A cable and two water hoses leave an induction heater through a conduit gland in the rear panel. Just inside, a two-part clamp grips the cable. This part ties that clamp to the panel.

- Datum: the gland's axis on the panel's inner face; y up, z into the cabinet.
- Gland: M25 x 1.5 thread, with a nut 30 mm across flats tightened from inside. The panel has no other holes here.
- Clamp: its flat sole, 40 mm wide and 12 mm deep, lies at y = -20 mm with its middle at z = 24 mm. Two M4 screws come down through it at x = ±14 mm. There is no room to hold nuts below.
- Load: someone trips over the lead and pulls the cable outward with 80 N, at y = 5 mm.
- The fan's frame is at x = 30 mm, a flow switch at x = -38 mm.
- Indoors; a hose joint may drip.
- Yearly need: 200.

The gland's own nut can hold the bracket, so the panel needs no further holes. That makes it an L: a plate with a 25.2 mm hole under the nut, and a tongue under the clamp. It is laser cut from galvanised steel and bent once.

The plate is 42 mm wide. The nut's corners reach 17.3 mm from the axis and the bend begins at 18.5 mm, so the nut sits on flat metal. The tongue's upper face is 20 mm below the axis, and it runs 32 mm in from the panel, 2 mm past the clamp. Two 5.4 mm holes take clinch nuts, which need no holding. Their middles lie 7 mm from the tongue's sides, and an M4 clinch nut needs 6.9 mm. A bracket only as wide as the clamp, 40 mm, would leave 6 mm, 0.9 mm too little, so the edge could bulge and the nut lose its grip. At 42 mm the bracket still clears the fan by 9 mm.

The pull acts 25.8 mm above the middle of the tongue's sheet and bends it with 80 x 25.8 / (42 x 1.52² / 6) = 128 MPa. That is just under half of the 270 MPa that this steel bears at least before it breaks. Whether the tongue stays straight has to be shown by a pull test.

CAD program (build123d, mm):

```python
"""Clamp bracket. Lies under the conduit gland's nut; its tongue carries the jaws."""

from build123d import *

CLINCH_HOLE = {3: 4.2, 4: 5.4, 5: 6.4, 6: 8.7}
GLAND_HOLE = 25.2
T = 1.52  # all sheet, 16 gauge; bent at an inside radius of T
R = 2 * T  # outside radius of a bend
CLAMP_BRACKET_W = 42  # wider than the jaws, as an M4 clinch nut needs 6.9 from its middle to the edge
JAW_PITCH = 28
CLAMP_DOWN = 20
JAW_OUT, CLAMP_TONGUE = 24, 32  # its middle, and its bracket's end, from the rear panel
Y = Vector(0, 1, 0)
Z = Vector(0, 0, 1)
SIDES = (1, -1)


def rod(d, length, at, along):
    return Solid.make_cylinder(d / 2, length, Plane(at, z_dir=along))


def flange(at, out, up, length, height):
    """A square bend and its leg. at: the middle of the line on the outer face where the bend begins; height: over the outer face."""
    with BuildPart() as bent:
        with BuildSketch(Plane(at, x_dir=out, z_dir=out.cross(up))):
            with Locations((0, R)):
                Circle(R)
                Circle(R - T, mode=Mode.SUBTRACT)
            Rectangle(R, R, align=Align.MIN, mode=Mode.INTERSECT)
            if height > R:
                with Locations((R - T, R)):
                    Rectangle(T, height - R, align=Align.MIN)
        extrude(amount=length / 2, both=True)
    return bent.part


with BuildPart() as bracket:
    with BuildSketch():
        with Locations((0, CLAMP_DOWN)):
            Rectangle(CLAMP_BRACKET_W, 2 * CLAMP_DOWN + T - R, align=(Align.CENTER, Align.MAX))
        Circle(GLAND_HOLE / 2, mode=Mode.SUBTRACT)
    extrude(amount=T)
    add(flange((0, R - T - CLAMP_DOWN, 0), -Y, Z, CLAMP_BRACKET_W, CLAMP_TONGUE))
    add([rod(CLINCH_HOLE[4], T, (s * JAW_PITCH / 2, -CLAMP_DOWN, JAW_OUT), -Y) for s in SIDES], mode=Mode.SUBTRACT)

result = bracket.part
```
